Design the cross-supports under a 1.5 mm sheet-steel load floor. They belong to the floor and lift off with it.

Measure x from the hull's centreline, and heights from the floor's underside. Two rails run along the hull at x = -208 and +208 (inboard faces, 4 mm thick), with their tops 20 mm below the floor; your part rests on them. The hull's side flanges reach in to x = -325 and +325, about 4 mm below the floor, and must not be touched.

A 150 kg crate can stand on just two of these, so take 750 N on one, at its middle. Water may condense on it. There are five under each floor, 1,000 a year.

Between rail top and floor there are exactly 20 mm, so a 20 mm square tube fills the gap and passes the load straight down.

On the 416 mm span, 750 N in the middle give 750 x 0.416 / 4 = 78 N m. A 1.5 mm wall has a section modulus of about 610 mm³, so the stress is about 130 MPa, a little over half the yield of S235. That counts the tube alone; the sheet welded on top helps.

Each rib is 620 mm long. It runs some 100 mm past each rail to support the floor's outer strips, and ends 15 mm short of the flanges, so the floor can be lowered without catching.

It is sawn square from stock tube, stitch-welded under the sheet and painted with it. Short stitches put less heat into thin sheet than a full seam, so the floor stays flatter.

The part in CadQuery (millimetres):

```python
"""Deck rib. Its length lies along z, which is the brief's x; the origin is its middle, 10 mm below the floor's underside."""

import cadquery as cq

TUBE, TUBE_WALL, TUBE_CORNER = 20, 1.5, 2  # the tube's side, wall and outer corner radius
RIB_L = 620


def box_tube(width, height, wall, length):
    """Along z, about its middle."""
    corner = wall * TUBE_CORNER / TUBE_WALL
    bore = (
        cq.Workplane("XY")
        .box(width - 2 * wall, height - 2 * wall, length)
        .edges("|Z")
        .fillet(corner - wall)
    )
    return cq.Workplane("XY").box(width, height, length).edges("|Z").fillet(corner).cut(bore)


side = TUBE
wall = TUBE_WALL
length = RIB_L

result = box_tube(side, side, wall, length)
```
